A robot's vertical shaft hangs in a carriage on two angular-contact bearings, 25 x 47 x 12 each. Their outer rings rest on a shoulder below and need holding down from above. When the tool is driven onto a table, the shaft pushes them up with 2,000 N.

Datum: shaft axis, carriage top. The bearings stand 0.8 mm proud of the top. Four M4 threads lie on a 57 mm circle at 45°. On the inner rings sits a lock nut, Ø38 and 7 mm high, which turns with the shaft and is tightened first. On one side the carriage rises 33.7 mm from the axis. The inner rings, Ø32 outside, must not be touched. Quantity: 500 a year; clean, greased surroundings.

This is a flat clamping ring, so it is laser cut from 6.35 mm S235 plate and drilled. The bore is Ø41. It covers the 47 mm outer ring by 3 mm all round, stays well off the inner ring, and leaves the turning lock nut 1.5 mm of air.

The outside is Ø66, which still carries the M4 heads on their 57 mm circle and clears the carriage's rising side by 0.7 mm.

Since the bearings stand 0.8 mm proud, the ring lands on them and not on the carriage, so the four screws always clamp the pair. The 2,000 N comes to 500 N on each screw. The plate is thick because it bridges that gap and bends between screws and bearing.

The part in CadQuery (millimetres):

```python
"""Quill retainer. z = 0 is its underside, which lies on the bearings, 0.8 mm above the carriage top."""

import cadquery as cq

PLATE = 6.35
CLEARANCE = {3: 3.4, 4: 4.5, 5: 5.5, 6: 6.6, 8: 9, 10: 11, 16: 18}
QUILL_BEARING = (25, 47, 12)  # 7005
RETAINER = PLATE
RETAINER_D = 66
RETAINER_BOLTS = 57
RING_SHOULDER = 3  # how far a shoulder or retainer covers an outer ring

result = (
    cq.Workplane("XY")
    .circle(RETAINER_D / 2)
    .circle(QUILL_BEARING[1] / 2 - RING_SHOULDER)
    .polarArray(RETAINER_BOLTS / 2, 45, 360, 4)
    .circle(CLEARANCE[4] / 2)
    .extrude(RETAINER)
)
```
